A service fitter opens this cap with a screwdriver to change a motor brush. It must keep fingers off a brass guide at up to 200 V and keep coolant spray out. Heights are from the motor's axis. The guide has an M18 x 1 thread from 76 to 82.1, then a 16.6 mm nose; a loose contact plate on it tops out at 85.5 and must be kept in. The guide's insulating sleeve is 20.2 across up to 75.5, with a wider collar below 71.4. All this stands in a 25 mm bore in the aluminium housing, smooth up to 85.8 and opening to 26 above 86.7. Nothing may stand above 90.5. The air inside may reach about 120 °C. The brush spring pushes outward with 4 N. We need 8,000 a year.

Live brass inside and bare aluminium outside call for an insulator that stands heat and does not feed a flame: glass-filled PBT, grade V0, injection moulded and then tapped. The cap runs from 72.4 to 89, so it sits below the housing's surface. A skirt with a 20.6 mm bore, 3.6 deep, overlaps the sleeve and lengthens the path from brass to housing. The thread is 7.5 mm long, and the floor comes to 85.5, just on the contact plate. A groove, 22.6 at its root and 2 wide, takes a 1.5 mm O-ring. In the 25 mm bore the ring has 1.2 mm, a squeeze of 20%. The groove is turned after moulding, so no parting line crosses the seal. The head is 22 across, with a 2 mm slot.

The model, in build123d:

```python
"""Brush cap. Its O-ring seals on the housing's bore just under the mouth, squeezed by 20%."""

from build123d import *

CAP_MOUTH = 26
CAP_D = 22
CAP_TOP = 89
CAP_HEAD = 3
CAP_BORE = 25
CAP_PLAY = 0.2
CAP_RIM, CAP_FLOOR, CAP_SKIRT, CAP_THREAD_L = 72.4, 3.5, (20.6, 3.6), 7.5  # the skirt's bore and depth
CAP_GROOVE = (22.6, 2)
CAP_SEAL_R = 83.8
GUIDE_D = 18
GUIDE_PITCH = 1


def section(points):
    """Half the section of a turned shape, from (diameter, z) points."""
    with BuildSketch(Plane.XZ) as half:
        with BuildLine():
            Polyline([(d / 2, z) for d, z in points], close=True)
        make_face()
    return half.sketch


def tube(outer, bore, length):
    with BuildPart() as ring:
        revolve(section([(bore, 0), (outer, 0), (outer, length), (bore, length)]), Axis.Z)
    return ring.part


CAP_H = CAP_TOP - CAP_RIM


def cap_moulding():
    """The brush cap before it is grooved and tapped, from its rim."""
    skirt, skirt_l = CAP_SKIRT
    with BuildPart() as cap:
        with BuildSketch():
            Circle((CAP_BORE - CAP_PLAY) / 2)
        extrude(amount=CAP_H - CAP_HEAD, taper=0.5)
        with BuildSketch(Plane.XY.offset(CAP_H - CAP_HEAD)):
            Circle(CAP_D / 2)
        extrude(amount=CAP_HEAD, taper=1)
        fillet(cap.edges().group_by(Axis.Z)[-1], 1.2)
        for d, start, end in ((skirt, 0, skirt_l), (GUIDE_D - GUIDE_PITCH, skirt_l, CAP_H - CAP_FLOOR)):
            with BuildSketch(Plane.XY.offset(start)):
                Circle(d / 2)
            extrude(amount=end - start, taper=0.5, mode=Mode.SUBTRACT)
        with BuildSketch(Plane.XY.offset(CAP_H)):
            SlotOverall(14, 2, rotation=90)
        extrude(amount=-1.6, taper=2, mode=Mode.SUBTRACT)
    return cap.part


CAP_GROOVE_Z = (CAP_SEAL_R - CAP_RIM - CAP_GROOVE[1] / 2, CAP_SEAL_R - CAP_RIM + CAP_GROOVE[1] / 2)

with BuildPart() as cap:
    add(cap_moulding())
    Hole(GUIDE_D / 2, CAP_SKIRT[1] + CAP_THREAD_L)
    with Locations((0, 0, CAP_GROOVE_Z[0])):
        add(tube(CAP_MOUTH, *CAP_GROOVE), mode=Mode.SUBTRACT)

result = cap.part
```
